Two transformers stand in the bottom of a floor cabinet on a pair of cross members, 170 mm in front of and behind the middle; 600 a year are needed. Each member fills the 996 mm between the upright webs of the cabinet's side sills and stands on a thin floor sheet that can't carry the load, with its seat for the transformers' feet 76 mm above that sheet. The feet are bolted down with M10 from above, 402 mm to the left and 132, 240 and 400 mm to the right of the middle, when nothing under the seat can be reached any more. The cabinet weighs 550 kg and is lifted by its corners, so take half of that at mid-span, with only the ends held. It stands indoors, in dust, at up to 40 °C.

Half of 550 kg is 2.7 kN. At the middle of a 996 mm span it bends the member with 2.7 kN × 996 mm/4 = 670 N m.

I laser-cut 4 mm mild steel and fold it twice into a channel that is open downward, 100 mm wide and 76 mm high. Its section modulus is about 11,400 mm³, so the stress is 59 MPa, a quarter of the yield point of S235. The flat web on top seats the feet, and the two legs stand on the floor sheet, where they can be welded. The ends are cut square, to butt against the sills.

The four holes are 11 mm, for M10. The floor shuts the channel from below, so the nuts have to be welded under the web beforehand, and the space between the legs leaves room for them. No hole lies at mid-span, where the bending is greatest.

The model, in build123d:

```python
"""Bearer. The origin is the middle of its seat, 76 above the floor sheet; x points to the right."""

from build123d import *

FRAME_T = 2
CHANNEL_T = 4
WIDTH = 1000
BEARER_W = 100
BEARER_TOP = 80
REG_X = -135
ROD_X = 267
SER_X = 320
SER_BOLT_Y = 80
CLEAR = {3: 3.4, 4: 4.5, 5: 5.5, 6: 6.6, 8: 9, 10: 11, 12: 13.5}


def folded(points, t):
    """Section of a sheet that is folded square along a centre line."""
    line = [Vector(point) for point in points]
    normals = [Vector(0, 0, 1).cross(b - a).normalized() * (t / 2) for a, b in zip(line, line[1:])]
    shifts = [normals[0], *(a + b for a, b in zip(normals, normals[1:])), normals[-1]]
    left, right = ([point + shift * side for point, shift in zip(line, shifts)] for side in (1, -1))
    with BuildSketch() as section:
        Polygon(*right, *reversed(left), align=None)
        for k in range(1, len(line) - 1):
            sides = (left, right) if normals[k - 1].cross(normals[k]).Z > 0 else (right, left)
            for side, radius in zip(sides, (t, 2 * t)):
                fillet(section.vertices().sort_by_distance(side[k])[0], radius)
    return section.sketch


def profile(points, t, length):
    """A folded length along x; the points are its centre line in y and z."""
    with BuildPart() as member:
        with BuildSketch(Plane.YZ.offset(-length / 2)):
            add(folded(points, t))
        extrude(amount=length)
    return member.part


BEARER_BOLT_XS = [REG_X - ROD_X, REG_X + ROD_X, SER_X - SER_BOLT_Y, SER_X + SER_BOLT_Y]

# Carries both transformers
edge, top, foot = (BEARER_W - CHANNEL_T) / 2, -CHANNEL_T / 2, 2 * FRAME_T - BEARER_TOP
with BuildPart() as bearer:
    add(profile([(-edge, foot), (-edge, top), (edge, top), (edge, foot)], CHANNEL_T, WIDTH - 2 * FRAME_T))
    with Locations([(x, 0) for x in BEARER_BOLT_XS]):
        Hole(CLEAR[10] / 2)

result = bearer.part
```
